Background: a drone's outer wing has thin polycarbonate skins round a carbon spar. This rib stands 955 mm from the aircraft's centreline, one in each wing, so 300 a year.

Datum, in mm: y aft from the wing's reference line, z up from the chord plane.

- The skins are 1 mm thick. Leading edge y −54, trailing edge y 270; about 45 deep outside at the thickest.
- The spar is a 22 mm tube at y 67, z 13.4, swept 5.4° to the rib's axis.
- In the sun the skins grow along the span up to 3 mm more than the spar.
- Three upright foam webs, 5 thick, run along the wing at y 50, 104 and 154 and must pass the rib.
- A joining strip fills the first 9 behind the leading edge.
- Three 2.5 mm leads pass at y 0 to 10, z 12.
- Air load on this rib at 3.8 g: about 60 N.

The rib must hold the skins' shape yet move with them along the spar. So it's glued to the skins and webs, and its spar hole is free: 22.5 mm for a 22 mm tube, which allows for the sweep through the rib's thickness.

3 mm plywood, laser-cut and varnished, is ample for 60 N and gives a 3 mm glue edge to each skin.

- The outline sits 0.15 mm inside the upper skin and 0.27 mm inside the lower one, where the extra glue takes up the forming error.
- The nose is cut square 10 mm behind the leading edge, 1 mm clear of the strip.
- Three slots, 5.6 mm wide, run from the top to half height. The foam webs have matching slots from below, so the pieces space each other.
- Three windows save weight and leave a rim of about 5 mm above and below, up to 7 mm over the front one. The front one, y −32 to 41, passes the leads.

CAD program (CadQuery, mm):

```python
"""Third rib, drawn flat: x runs aft from the wing's reference line, y up from the chord plane, z through the thickness from its middle."""

import math
import cadquery as cq

BOND = 0.15  # glue line between a skin and what it lies on
RIB = 3
WING_FOIL = {1: (0.243, 0.75, 0.22, -0.41), -1: (0.033, 0.25, 0.13, -0.02)}
EDGE = 1.2  # half of the blunt trailing edge
WING_WALL = 1
PANEL_JOINT = 580
TIP_JOINT = 1780
OUTER = [(PANEL_JOINT, -111, 258), (TIP_JOINT, 71, 296)]
OUTER_SPAR, OUTER_SPAR_ENDS = 22, ((581.5, 32, 15), (1766, 143, 10))
RIB_X = 955
CORE = 5
CORE_WEBS = {"front": ((767, 32), (1758, 125)), "middle": ((585, 80), (1147, 116)), "back": ((585, 130), (1147, 166))}
NOSE_STRIP = 9
OUTER_GLUE = 0.12
SHORT = 16
BAYS = [(-32, 41), (112, 145), (162, 208)]


def straight(rows, u):
    """The row at u, on a straight line between the two given rows."""
    (u0, *start), (u1, *end) = rows
    return [a + (b - a) * (u - u0) / (u1 - u0) for a, b in zip(start, end)]


def foil_side(row, side, inset, upto, count=22):
    """One side of the aerofoil as (y, z), from its nose to y = upto."""
    lead, trail = row
    slope, knee, nose, full = WING_FOIL[side]

    def at(t):
        fade = max(1 - t * t / knee, 0) ** 3
        high = slope * (1 - t * t) + fade * (nose * t - slope + full * t * t / knee)
        return lead + (trail - lead) * t * t, (trail - lead) * high + EDGE * (1 - fade)

    points = [(lead + inset, 0)]
    last = math.sqrt((upto - lead) / (trail - lead))
    for k in range(1, count):
        t = last * k / (count - 1)
        (y, z), (y0, z0), (y1, z1) = at(t), at(t - 1e-4), at(t + 1e-4)
        run = math.hypot(y1 - y0, z1 - z0)
        points.append((y + inset * (z1 - z0) / run, side * (z - inset * (y1 - y0) / run)))
    return points


def foil(row, inset, upto):
    """A whole aerofoil, from the rear of its upper side round the nose; the lower side is inset further behind the nose."""
    lead, trail = row
    upper = foil_side(row, 1, inset, upto)
    lower = [
        p if p[0] < lead + (trail - lead) / 12 else q
        for p, q in zip(foil_side(row, -1, inset, upto), foil_side(row, -1, inset + OUTER_GLUE, upto))
    ]
    return upper[::-1] + lower[1:]


def foil_height(row, y, side, inset):
    return foil_side(row, side, inset, y, 2)[-1][1]


# The outline follows the inside of the skin at the rib's outboard face
face_x = RIB_X + RIB / 2
row = straight(OUTER, face_x)
outline = foil(row, WING_WALL + BOND, row[1] - SHORT)

# Half the thickness, mirrored at the end
half = (
    cq.Workplane("XY")
    .spline(outline, parameters=list(range(len(outline))))
    .close()
    .extrude(RIB / 2)
)

# Lightened bays
bay_row = straight(OUTER, face_x + 4)
for a, b in BAYS:
    corners = [(y, foil_height(bay_row, y, side, WING_WALL + 5)) for y, side in ((a, -1), (b, -1), (b, 1), (a, 1))]
    bay = cq.Workplane("XY").polyline(corners).close().extrude(RIB / 2).edges("|Z").fillet(2)
    half = half.cut(bay)

# The slots from above for the core webs
mid_row = straight(OUTER, RIB_X)
for web in CORE_WEBS.values():
    y = straight(web, RIB_X)[0]
    half_lap = sum(foil_height(mid_row, y, side, WING_WALL + BOND) for side in (1, -1)) / 2
    width = CORE + 0.6
    slot = (
        cq.Workplane("XY")
        .box(width, 80, RIB / 2, centered=(True, False, False))
        .translate((y, half_lap - 0.1, 0))
    )
    half = half.cut(slot)

# Blunt nose behind the nose strip
nose = mid_row[0] + NOSE_STRIP + 1
half = half.cut(cq.Workplane("XY").box(30, 80, RIB / 2, centered=(True, True, False)).translate((nose - 15, 0, 0)))

# The hole for the spar tube that runs through at a slant
spar_y, spar_z = straight(OUTER_SPAR_ENDS, RIB_X)
run = (OUTER_SPAR_ENDS[1][0] - OUTER_SPAR_ENDS[0][0]) / math.dist(*OUTER_SPAR_ENDS)
spar_hole = round((OUTER_SPAR + RIB * math.sqrt(1 - run ** 2)) / run + 0.1, 1)
half = half.cut(cq.Workplane("XY").center(spar_y, spar_z).circle(spar_hole / 2).extrude(RIB / 2))

result = half.mirror("XY", union=True)
```
